This housing joins the upper arm of a welding robot to its rolling forearm. Origin: where the elbow axis crosses the roll axis. Sizes in mm.

- It hangs between two cheeks 116 apart.
- Right: elbow reducer, face 52 from the middle, pilot 45, sixteen M3 threads on a 54 circle.
- Left: ball bearing, 65 outside, from 50 to 57, with a wave washer 1 thick behind it.
- Front: roll reducer, face 50 ahead, pilot 36, eight M3 threads on a 44 circle. The turning forearm starts 57 ahead and needs a seal of 75 inside.
- Roll motor: 40 square, 90 long, parallel to the roll axis and 67 above it. Its face is 19 ahead; it drives by belt and must be reachable for a belt change.
- Wiring comes in at the left bearing and leaves through the roll reducer. Its couplers sit on a plate 43 behind the elbow axis, held by two M4 screws 88 apart and 8 above the roll axis.
- Zeroing: a pin of 4 enters the left face 46 behind the elbow axis; a key lies in a notch 3 wide in the front edge, next to the forearm's own notch.
- Elbow drive 70 N m; a stop pushes with 7.5 kN on the left face, 61 from the axis. Its block is held by one M5 screw and two dowels of 8.
- Yearly need 300; tooling up to 4,000 dollars.

Motor, belt and wiring all need access, so the housing is a box with its whole rear open. That opening also supports the core: it is sand cast in A356 with 5 mm walls, which the volume and the tooling money allow. The foundry delivers it solution-treated and aged (T6), since the threads and the stop's seat count on that strength.

The motor ends 71 mm behind the elbow axis and the rim stands at 64, so a hollow cover takes the rest. The box is 110 mm wide at the joint and narrows to 74 at the top, where only the motor is left. Two pads inside are faced from behind and carry the motor's plate.

Right pilot and left bearing seat are bored in line. The left shoulder is open to 61 mm, which passes screw heads spanning 54 + 5.5 = 59.5 mm. Each screw carries 70 / (16 × 0.027) = 162 N.

A 99 mm round boss in front ends 1 mm short of the forearm and holds the seal in a groove. A solid pad behind the left face backs the stop.

The model, in CadQuery:

```python
"""Elbow housing. x points ahead along the roll axis (J4), y to the left along the elbow axis (J3), z up."""

import math
import cadquery as cq

DRAFT = 1  # flat faces of the castings fall by so many degrees from the parting
WALL = 5
LEAD_IN = 0.5
JOINT_GAP = 1
DOWEL_UNDER = 0.02
V_RING = {4: (75, 6, 6.8, 9)}  # V-75A: shaft, section, body and fitted height
SEAL_W = 8
DRUM_Y = 57
HUB_Y, HUB_WALL_Y = 45, 43.5  # machined and cast inner face of the J3 hub
LOBE3_R = 52
SEAT_Y = 66
STOP_AT = {3: (54, 127.5)}  # radius and angle of the block's inner face
STOP_BLOCK = (18, 24, 10)
STOP_END = 16
STOP_SLANT = 30
STOP_DOWEL = (8, 18)
STOP_DOWEL_AT = [(11.5, -10.5), (11.5, 10.5)]
STOP_SCREW_AT = (6.5, 0)
SCREW_BOSS_D = 9.5
ELBOW_FRONT, ELBOW_REAR, ELBOW_TOP, ELBOW_TOP_W, ELBOW_KNEE, ELBOW_LOW, ELBOW_EDGE = 50, -64, 99, 74, 28, -32, 3
ELBOW_Y, ELBOW_KNEE_R, ELBOW_CHIN, J4_BOSS_D, J4_BOSS_X = 55, 20, (-15, -49), 99, 56
J4_WALL_X, J4_PAD_X, J4_PAD_D, ELBOW_BOSS_L = 43, 23, 11, 13
ELBOW_COVER_AT = [(s * y, z) for y, z in ((31, 91.5), (47, 30), (47, -24)) for s in (-1, 1)]
J4_BOSS_BLEND = 3
COUPLER_PAD_X, COUPLER_PAD_AT = (-43, -31.5), [(-44, 8), (44, 8)]
ZERO_PIN, ZERO_AT = 4, {3: (46, 180)}  # radius and angle
J4_ZERO = -60
NOTCH = (3, 2, 4)


class Hat:
    """A hat-type strain wave unit with crossed-roller bearing."""

    def __init__(self, nose_d, nose_pcd, pilot_d, nose_screws):
        self.nose_d = nose_d
        self.nose_pcd = nose_pcd
        self.pilot_d = pilot_d
        self.nose_screws = nose_screws


class Support:
    """The left side of a forked joint: a thin ball bearing on a hollow stub axle."""

    def __init__(self, outside, width, shoulder_d):
        self.outside = outside
        self.width = width
        self.shoulder_d = shoulder_d


HAT_NOSE = 14
HAT_WALL = 7
HAT = {3: Hat(62, 54, 45, 16), 4: Hat(54, 44, 36, 8)}
SUPPORT = {3: Support(65, 7, 61)}
WAVE_T = 1
PLATE_SCREWS = {4: [(-28, 60), (28, 60)]}
WAY = {"x": cq.Vector(1, 0, 0), "y": cq.Vector(0, 1, 0)}
PITCH = {4: 0.7, 5: 0.8}
TAP_DRILL = {4: 3.3, 5: 4.2}
CLEAR = {3: 3.4}
DRILL_POINT = 140


def plane(axis, level):
    """Sketches across x are drawn in (y, z) and face +x, across y in (x, z) and face -y."""
    return cq.Workplane({"x": "YZ", "y": "XZ"}[axis], origin=(WAY[axis] * level).toTuple())


def span(axis, a, b):
    """The distance from level a to level b along the normal of the axis's plane."""
    return b - a if axis == "x" else a - b


def polar(r, angle, about=(0, 0)):
    return about[0] + r * math.cos(math.radians(angle)), about[1] + r * math.sin(math.radians(angle))


def circle_of(pcd, count):
    """A bolt circle; its holes straddle the first axis."""
    return [polar(pcd / 2, 180 / count + 360 * k / count) for k in range(count)]


def bearing_to(p, q):
    return math.degrees(math.atan2(q[1] - p[1], q[0] - p[0]))


def rise(length, angle=DRAFT):
    return length * math.tan(math.radians(angle))


def figure(corners, r=0):
    """A polygon with corners of radius r."""
    s = cq.Sketch().polygon([*corners, corners[0]])
    return s.vertices().fillet(r) if r else s


def mirrored(half):
    """Completes a symmetric list of corners."""
    return [*half, *((x, -y) for x, y in half[::-1])]


def grown(corners, by):
    """Moves the sides of a clockwise polygon outwards."""
    moved = []
    for o, p, q in zip([corners[-1], *corners], corners, [*corners[1:], corners[0]]):
        a, b = bearing_to(o, p) + 90, bearing_to(p, q) + 90
        moved.append(polar(by / math.cos(math.radians((b - a) / 2)), (a + b) / 2, p))
    return moved


def prism(sketch, axis, a, b):
    """Extrudes a sketch along an axis from level a to level b."""
    return plane(axis, a).placeSketch(sketch).extrude(span(axis, a, b))


def tapered(corners, a, b, taper=DRAFT, r=0):
    """A prism along y with sharp or rounded corners and the foundry's draft."""
    by = -rise(abs(b - a), taper)
    end = figure(grown(corners, by), r + by if r else 0)
    return plane("y", a).placeSketch(figure(corners, r), end.moved(cq.Location((0, 0, a - b)))).loft(ruled=True)


def rod(axis, d, a, b, at=((0, 0),)):
    return plane(axis, a).pushPoints(list(at)).circle(d / 2).extrude(span(axis, a, b))


def all_along(test):
    """Passes the edges all of whose points pass the test."""
    return lambda e: all(test(e.positionAt(t)) for t in (0, 0.3, 0.5, 0.8, 1))


def bore(axis, d, a, b):
    """A bore to H7, with a lead-in at level a."""
    way = 1 if b > a else -1
    lead = cq.Solid.makeCone(d / 2 + LEAD_IN, d / 2, LEAD_IN, WAY[axis] * a, WAY[axis] * way)
    return rod(axis, d, a, b).union(lead)


def blind(axis, level, at, d, depth, drill_d, drill_depth):
    """Holes along the plane's normal; drill_depth is to the end of the drill's full diameter."""
    r, pilot = d / 2, drill_d / 2
    tip = rise(pilot, 90 - DRILL_POINT / 2)
    hole = (
        cq.Workplane("XZ")
        .polyline([(0, -0.5), (r, -0.5), (r, depth), (pilot, depth), (pilot, drill_depth), (0, drill_depth + tip)])
        .close()
        .revolve(360, (0, 0, 0), (0, 1, 0))
        .val()
    )
    return plane(axis, level).pushPoints(at).eachpoint(lambda loc: hole.moved(loc), True)


def tap(axis, level, at, d, depth):
    return blind(axis, level, at, d, depth, TAP_DRILL[d], depth + 2 * PITCH[d])


def ream(axis, level, at, d, depth):
    return blind(axis, level, at, d, depth, round(d - 0.2, 1), depth + 1)


NOSE_Y = SEAT_Y - HAT_NOSE


def stop_place(j, at):
    """From the stop block's own sketch to that of its link."""
    r, angle = STOP_AT[j]
    return polar(at[1], angle + 90, polar(r + at[0], angle))


def stop_outline(grow=0):
    """x points away from the joint, and the buffers sit on the slanted ends; grown, it is the pad that carries the block."""
    deep, half = STOP_BLOCK[0], STOP_BLOCK[1] / 2
    x, y = polar(STOP_END, STOP_SLANT, (0, half))
    return mirrored([(-6 * grow, half + grow), (x, y + grow), (deep + grow, y - deep + x + grow)])


STOP_PAD = [stop_place(3, c) for c in stop_outline(1)]
STOP_PAD_R = 2


def screw_boss(at, out, a, b, d=SCREW_BOSS_D):
    """A boss that is tied to the rim."""
    return plane("x", a).pushPoints([polar(4, out, at)]).slot2D(8 + d, d, out).extrude(b - a)


def elbow_front(inset=0):
    """The elbow's section seen along the forearm."""
    slope = math.atan2(ELBOW_Y - ELBOW_TOP_W / 2, ELBOW_TOP - ELBOW_KNEE)
    top = ELBOW_TOP_W / 2 - inset * (1 - math.sin(slope)) / math.cos(slope)
    return [(top, ELBOW_TOP - inset), (ELBOW_Y - inset, ELBOW_KNEE - inset * math.tan(slope / 2)), (ELBOW_Y - inset, ELBOW_LOW + inset)]


ELBOW_COVER_OUT = [bearing_to((0, 0), (math.copysign(1, y), k)) for (y, z), k in zip(ELBOW_COVER_AT, (1, 1, 0.1, 0.1, -1, -1))]


def elbow_side(inset=0, rear=ELBOW_REAR - 5):
    front, top, low = ELBOW_FRONT + 0.5 - inset, ELBOW_TOP + 0.5 - inset, ELBOW_LOW - 1 + inset
    return [(rear, top), (front, top), (front, 0), (ELBOW_CHIN[0], ELBOW_CHIN[1] + inset), (ELBOW_REAR + 8, low), (rear, low)]


def elbow_section(inset=0):
    top, knee, low = elbow_front(inset)
    over = (top[0] - (knee[0] - top[0]) * 5 / (top[1] - knee[1]), top[1] + 5)
    half = [over, knee, (low[0], -2 * LOBE3_R)]
    return figure([*half, *((-y, z) for y, z in half[::-1])]).vertices(">>Y[1]").fillet(ELBOW_KNEE_R)


def elbow_skin():
    p = tapered(elbow_side(), 0, -ELBOW_Y - 2).union(tapered(elbow_side(), 0, ELBOW_Y + 2))
    p = p.intersect(prism(elbow_section(), "x", ELBOW_REAR, ELBOW_FRONT + 5))
    # the brow and the flanks lie on two of the top, front and side
    rim = all_along(lambda v: sum((v.z > ELBOW_TOP - 1, v.x > ELBOW_FRONT - 1, abs(v.y) > ELBOW_TOP_W / 2 - 1)) > 1)
    p = p.edges().filter(rim).fillet(ELBOW_EDGE)

    left, right = (
        plane("y", 0).circle(LOBE3_R + rise(DRUM_Y)).workplane(offset=s * DRUM_Y).circle(LOBE3_R).loft(ruled=True)
        for s in (-1, 1)
    )
    p = p.union(left.union(right))
    p = p.union(rod("x", J4_BOSS_D, 0, J4_BOSS_X))
    root = all_along(lambda v: abs(math.hypot(v.y, v.z) - J4_BOSS_D / 2) < 0.01 and v.x < J4_BOSS_X - 1)
    p = p.edges().filter(lambda e: e.geomType() != "LINE" and root(e)).fillet(J4_BOSS_BLEND)
    return p.union(tapered(STOP_PAD, DRUM_Y, HUB_WALL_Y, -DRAFT, STOP_PAD_R))


def elbow_room():
    p = prism(figure(elbow_side(WALL + 0.5, ELBOW_REAR - 10)), "y", -ELBOW_Y, ELBOW_Y)
    p = p.union(rod("y", 2 * (LOBE3_R - WALL), -ELBOW_Y, ELBOW_Y))
    p = p.intersect(prism(elbow_section(WALL), "x", ELBOW_REAR - 10, ELBOW_FRONT))
    p = p.union(rod("x", J4_BOSS_D - 2 * WALL, 0, J4_WALL_X - 1.5))
    p = p.cut(rod("x", J4_BOSS_D - 2, J4_WALL_X - 1.5, J4_BOSS_X))
    for s in (-1, 1):
        p = p.cut(rod("y", SUPPORT[3].outside + 2 * WALL, s * HUB_WALL_Y, s * DRUM_Y))
    for at, out in zip(ELBOW_COVER_AT, ELBOW_COVER_OUT):
        p = p.cut(screw_boss(at, out, ELBOW_REAR - 10, ELBOW_REAR + ELBOW_BOSS_L))
    p = p.cut(rod("x", J4_PAD_D, J4_PAD_X, ELBOW_FRONT, PLATE_SCREWS[4]))
    p = p.cut(prism(figure(STOP_PAD, STOP_PAD_R), "y", HUB_WALL_Y - 1, DRUM_Y))
    for at in COUPLER_PAD_AT:
        p = p.cut(screw_boss(at, bearing_to((0, at[1]), at), *COUPLER_PAD_X))
    p = p.union(rod("y", HAT[3].pilot_d - 4, -DRUM_Y - 10, 0))
    p = p.union(rod("y", SUPPORT[3].shoulder_d - 4, 0, DRUM_Y + 10))
    return p.union(rod("x", HAT[4].pilot_d - 4, 0, J4_BOSS_X + 10))


p = elbow_skin().cut(elbow_room())

# The J3 hub: the reducer's nose is screwed to the right wall, the support bearing sits in the left.
p = (
    p.cut(rod("y", HAT[3].nose_d + 4, -DRUM_Y, -NOSE_Y))
    .cut(bore("y", HAT[3].pilot_d, -NOSE_Y, -HUB_WALL_Y + 0.5))
    .cut(rod("y", SUPPORT[3].shoulder_d, DRUM_Y, HUB_WALL_Y - 0.5))
    .cut(bore("y", SUPPORT[3].outside, DRUM_Y, DRUM_Y - SUPPORT[3].width - WAVE_T))
    .cut(rod("y", SUPPORT[3].shoulder_d - 0.5, -HUB_WALL_Y, -HUB_Y))
    .cut(rod("y", CLEAR[3], -NOSE_Y - 0.5, -NOSE_Y + HAT_WALL + 0.5, circle_of(HAT[3].nose_pcd, HAT[3].nose_screws)))
)

# J4 seat and seal groove
seal_r = V_RING[4][0] / 2
seal_depth = V_RING[4][3] - JOINT_GAP
p = (
    p.cut(rod("x", HAT[4].nose_d + 4, J4_BOSS_X, ELBOW_FRONT))
    .cut(bore("x", HAT[4].pilot_d, ELBOW_FRONT, J4_WALL_X - 2))
    .cut(rod("x", HAT[4].nose_d, J4_WALL_X - 1.5, J4_WALL_X))
    .cut(rod("x", CLEAR[3], ELBOW_FRONT + 0.5, ELBOW_FRONT - HAT_WALL - 0.5, circle_of(HAT[4].nose_pcd, HAT[4].nose_screws)))
    .cut(plane("x", J4_BOSS_X).circle(seal_r + SEAL_W).circle(seal_r).extrude(-seal_depth))
)

# cover, J4 plate, coupler plate, J3 zero, stop screw and stop dowels
p = (
    p.cut(tap("x", ELBOW_REAR, ELBOW_COVER_AT, 4, 8))
    .cut(tap("x", J4_PAD_X, PLATE_SCREWS[4], 4, 8.5))
    .cut(tap("x", COUPLER_PAD_X[0], COUPLER_PAD_AT, 4, 7.5))
    .cut(ream("y", DRUM_Y, [polar(*ZERO_AT[3])], ZERO_PIN, 3))
    .cut(tap("y", DRUM_Y, [stop_place(3, STOP_SCREW_AT)], 5, 9))
    .cut(ream("y", DRUM_Y, [stop_place(3, at) for at in STOP_DOWEL_AT], STOP_DOWEL[0] - DOWEL_UNDER, STOP_DOWEL[1] / 2))
)

# A zero mark in the round edge of the J4 boss
mark = polar(J4_BOSS_D / 2 - NOTCH[1] + NOTCH[0] / 2 + 2, J4_ZERO)
p = p.cut(plane("x", J4_BOSS_X).pushPoints([mark]).slot2D(4 + NOTCH[0], NOTCH[0], J4_ZERO).extrude(-NOTCH[2]))

result = p
```
